This part meters the gas for a small cooktop burner: 1.3 to 1.5 kW on propane at 2.5 kPa (95 MJ/m³, 1.88 kg/m³).

It screws into the floor of a die-cast aluminium cup. The thread there is M6 × 0.75, 9.5 mm deep, and gas arrives from below through it. The floor round the thread is flat and must seal against the part, metal to metal. The cup is about 28 mm wide at the floor. The burner's mixing tube begins 11.7 mm above the floor, on the same axis. The gas must leave as a straight, centred stream, because it draws in the burner's air on the way. Fitters reach in from above with a socket, and swap the part when a house changes to another gas. Two to a range, so 120,000 a year.

The orifice comes first. At 2.5 kPa propane leaves at √(2 × 2500 / 1.88) = 51.6 m/s. A 0.65 mm hole, 0.332 mm², with a flow factor of 0.85, gives 0.332 × 51.6 × 0.85 × 95 = 1.4 kW. The output is to be tested.

Free-cutting brass C360 drills cleanly at that size and turns fast from hexagon bar. The 8 mm hexagon is left as the head, 4 mm high, for the socket; 7.7 mm stays free below the mixing tube for air.

A 2.5 mm bore runs up from below and ends in a cone, so only the last 1.7 mm is drilled small. That spares the drill and keeps the stream straight. The threaded shank is 7.5 mm long, within the 9.5 mm hole. Under the head, a relief 1.5 mm long and 4.8 mm across lets the flat face pull down fully and seal.

One flat of the head is stamped "65", for 0.65 mm, in figures 2 mm high and 0.15 mm deep, which the fitter reads before the jet goes in. Without a mark, the 0.8 and 1 mm jets of the larger burners look the same and fit the same thread, and a 1 mm jet here would give 3.3 kW, over twice what this burner is meant for.

The part in OpenSCAD (millimetres):

```openscad
// Small jet.

$fn = 96;

JETS = [["Small", 0.65], ["Medium", 0.8], ["Ring", 1]];  // 1.4, 2.1 and 3.3 kW; the oven takes the largest
JET_THREAD = 6;
JET_HEX = 8;
JET_HEAD = 4;
JET_SHANK = 7.5;
JET_BORE = 2.5;
JET_RELIEF = [1.5, 4.8];
MARK_H = 2;
MARK_W = 1.1;
MARK_PITCH = 1.45;
MARK_LINE = 0.25;
MARK_DEEP = 0.15;
FIGURES = [  // the strokes of each figure, in widths across and half heights up
    ["0", [[0, 0], [1, 0], [1, 2], [0, 2], [0, 0]]],
    ["1", [[0.5, 0], [0.5, 2]]],
    ["5", [[0, 0], [1, 0], [1, 1], [0, 1], [0, 2], [1, 2]]],
    ["6", [[1, 2], [0, 2], [0, 0], [1, 0], [1, 1], [0, 1]]],
    ["8", [[1, 1], [0, 1], [0, 0], [1, 0], [1, 2], [0, 2], [0, 1]]],
];
eps = 0.01;

function entry(table, key) = [for (row = table) if (row[0] == key) row[1]][0];

// The head with its jet's size, in hundredths of a millimetre, sunk into one flat.
module stamped(size) {
    figures = str(round(100 * size));
    wide = MARK_W - MARK_LINE;
    high = (MARK_H - MARK_LINE) / 2;
    difference() {
        children();
        for (k = [0 : len(figures) - 1]) {
            middle = (k - (len(figures) - 1) / 2) * MARK_PITCH;
            path = entry(FIGURES, figures[k]);
            for (i = [0 : len(path) - 2]) {
                centre = (path[i] + path[i + 1]) / 2;
                span = path[i + 1] - path[i];
                x = middle + (centre[0] - 0.5) * wide;
                z = JET_HEAD / 2 + (centre[1] - 1) * high;
                translate([x, -JET_HEX / 2, z])
                    cube([
                        abs(span[0]) * wide + MARK_LINE,
                        2 * MARK_DEEP,
                        abs(span[1]) * high + MARK_LINE
                    ], center = true);
            }
        }
    }
}

module shank(relief, chamfer = 0.5) {
    r = JET_THREAD / 2;
    rotate_extrude()
        polygon([
            [0, -JET_SHANK],
            [r - chamfer, -JET_SHANK],
            [r, -JET_SHANK + chamfer],
            [r, -relief],
            [0, -relief]
        ]);
}

module drilling(bore) {
    rotate_extrude()
        polygon([
            [0, -JET_SHANK - eps],
            [bore, -JET_SHANK - eps],
            [bore, JET_BORE - 0.6 * bore],
            [0, JET_BORE]
        ]);
}

module make_jet(kind) {
    relief = JET_RELIEF[0];
    neck = JET_RELIEF[1];
    size = entry(JETS, kind);
    difference() {
        union() {
            stamped(size)
                cylinder(h = JET_HEAD, d = JET_HEX / cos(30), $fn = 6);
            // undercut
            translate([0, 0, -relief - eps])
                cylinder(h = relief + 2 * eps, d = neck);
            shank(relief);
        }
        drilling(JET_BORE / 2);
        cylinder(h = JET_HEAD + eps, d = size);
    }
}

make_jet("Small");
```
